A gripper finger stays parallel because a second link guides it. That link is your part. It joins two 4 mm pins, 55 mm apart, one in the gripper's frame and one in the finger. Both sit in forks 12.2 mm wide, and the link must turn freely on both.

With 75 N of grip at the fingertip, the link is pulled with up to 350 N. It is never driven and carries no load between its pins. A neighbouring lever in the same plane comes within 6.3 mm of the line between the pins. Play here shows up directly as a leaning finger. Indoor use, greased pins, 2,000 a year.

A pull between two pins asks for nothing but a straight bar, so this is a slot-shaped link with round ends, 10 mm wide. That leaves 1.3 mm to the neighbouring lever.

Play matters more than strength. The link is 12 mm thick, which nearly fills the forks and gives each pin a long bearing, so the finger can't tip sideways by much. The pivots are reamed to 4.03 mm: 0.03 to turn in, and no more.

The stress is small. Beside a pin there remain (10 - 4.03) × 12 = 72 mm², so 350 N makes 5 MPa, and the pin presses with 7 MPa. 6061-T6 plate is ample. The outline and both holes are milled and reamed in one clamping, which keeps the 55 mm true, and the link is anodised.

The model, in FreeCAD:

```python
"""Inner knuckle."""

import FreeCAD as App
import Part
from FreeCAD import Vector

LINK_THICK = 12
PIN_D = 4
KNUCKLE = 55


def inner_knuckle_outline():
    r = 10 / 2
    z = -LINK_THICK / 2
    right = Part.LineSegment(Vector(r, 0, z), Vector(r, KNUCKLE, z))
    top = Part.Arc(Vector(r, KNUCKLE, z), Vector(0, KNUCKLE + r, z), Vector(-r, KNUCKLE, z))
    left = Part.LineSegment(Vector(-r, KNUCKLE, z), Vector(-r, 0, z))
    bottom = Part.Arc(Vector(-r, 0, z), Vector(0, -r, z), Vector(r, 0, z))
    return Part.Face(Part.Wire([edge.toShape() for edge in (right, top, left, bottom)]))


knuckle = inner_knuckle_outline().extrude(Vector(0, 0, LINK_THICK))

# pivots
for y in (0, KNUCKLE):
    hole = Part.makeCylinder((PIN_D + 0.03) / 2, LINK_THICK + 1, Vector(0, y, -LINK_THICK / 2 - 0.5))
    knuckle = knuckle.cut(hole)

result = knuckle
Part.show(result)
```
